Two 18650 cells lie side by side in a plastic holder, one turned round, and have to be joined in series at their rear ends. Design the connection, for 2,000 packs a year.

Take the plane of the cells' ends as datum, x across from the middle between them, and heights from the holder's underside. The cells' axes are at x ±10 and 14 mm up. Plastic ribs behind each cell stand 5.95 mm from the ends and can back the part. A boss at x -1.5, 2.75 mm behind the ends and 7.5 mm high, takes a 2.2 mm tapping screw. A pillar about 5.3 mm thick rises at x +3.8, 2.8 mm behind the ends, and mustn't be touched.

Each cell wants about 3 N of spring force, and 2 A flows. A thin wire for the charger's balancing will be soldered on. Stay below 23 mm in height.

Separate springs with a link between them would add two joints to a 2 A path. One piece of spring-hard phosphor bronze, 0.3 mm thick and nickel plated, does both jobs.

At x ±10 a leg 5 mm wide rises against the rib, turns back through 144° and ends in a sloping leaf with a rounded nose for the cell. Folding the leaf gives it length in only 5.95 mm of depth. With 3 N on a lever of 7.4 mm, its bend sees 22.2 / 0.075 = 296 MPa, within reach of this temper. With a first bend of 150° the noses would only reach the plane of the cells' ends and not press at all. At 144° each free leaf stands 7.5 x (sin 144° - sin 150°) = 0.66 mm further out, and pushing it back takes about 3 N.

A strip 4 mm high joins the legs and passes behind the pillar. It is also the place for the wire. From its lower edge a foot bends forward onto the boss, with a 2.4 mm hole for the screw. The foot sits at x -1.5 and is 5 mm wide, so its edge just clears the pillar. It reaches 5.4 mm from the ribs, which leaves 0.55 mm to the plane of the cells' ends. A foot of 6 mm would pass that plane by 0.05 mm, and its corner would run into the cell at x -10. One screw is enough, since the ribs take the springs' push.

CAD program (OpenSCAD, mm):

```openscad
/* Cell bridge. x is the brief's; y runs up from 9.1 above the holder's underside, and z from the ribs' face, 5.95 behind the cells' ends, toward the cells. */

$fn = 96;
eps = 0.01;

PCB = 1.6;
CELL_X = 10;
LEAF_T = 0.3;
LEAF_R = 0.8;
LEAF_W = 5;
LEAF = [10.5, 144, 7.5, 60, 1.5];  // leg, bend, leaf, bend, tip; drawn free, 0.66 beyond the cells' ends
BRIDGE_H = 4;
BRIDGE_FOOT = 5.4;  // the foot ends 0.55 short of the cells
BRIDGE_FOOT_X = -1.5;
BRIDGE_HOLE_Z = 3.2;
BRIDGE_HOLE = 2.4;

BRIDGE_NECK = PCB - LEAF_R - LEAF_T;

function along(heading) = [cos(heading), sin(heading)];
function up(heading) = [-sin(heading), cos(heading)];

// Points on the outside of the bends, each with its heading.
function stations(steps, t, r, at = [0, 0], heading = 0, k = 0) =
    k == len(steps) ? [[at, heading]] :
    k % 2 == 0 ?
        concat(
            [[at, heading]],
            stations(steps, t, r, at + steps[k] * along(heading), heading, k + 1)
        ) :
        let (
            centre = at + (r + t) * up(heading),
            n = ceil($fn * steps[k] / 360),
            end = heading + steps[k]
        )
        concat(
            [for (i = [0 : n - 1])
                let (a = heading + steps[k] * i / n)
                [centre - (r + t) * up(a), a]],
            stations(steps, t, r, centre - (r + t) * up(end), end, k + 1)
        );

// A strip seen from its edge: it starts along +x on y = 0, and steps are length, angle, length and so on.
module bent_section(steps, t, r) {
    s = stations(steps, t, r);
    polygon(concat(
        [for (p = s) p[0]],
        [for (i = [len(s) - 1 : -1 : 0]) s[i][0] + t * up(s[i][1])]
    ));
}

// The strip runs along +y and bends toward +z, centred on x = 0.
module bent_strip(steps) {
    rotate([90, 0, 90])
        linear_extrude(height = LEAF_W, center = true)
            bent_section(steps, LEAF_T, LEAF_R);
}

module bridge() {
    difference() {
        union() {
            for (x = [-CELL_X, CELL_X])
                translate([x, 0, 0])
                    bent_strip(LEAF);
            translate([-CELL_X, 0, 0])
                cube([2 * CELL_X, BRIDGE_H, LEAF_T]);
            translate([BRIDGE_FOOT_X, eps, 0])
                mirror([0, 1, 0])
                    bent_strip([BRIDGE_NECK + eps, 90, BRIDGE_FOOT - LEAF_R - LEAF_T]);
        }
        translate([BRIDGE_FOOT_X, -PCB, BRIDGE_HOLE_Z])
            rotate([90, 0, 0])
                cylinder(h = 4 * LEAF_T, d = BRIDGE_HOLE, center = true);
    }
}

bridge();
```
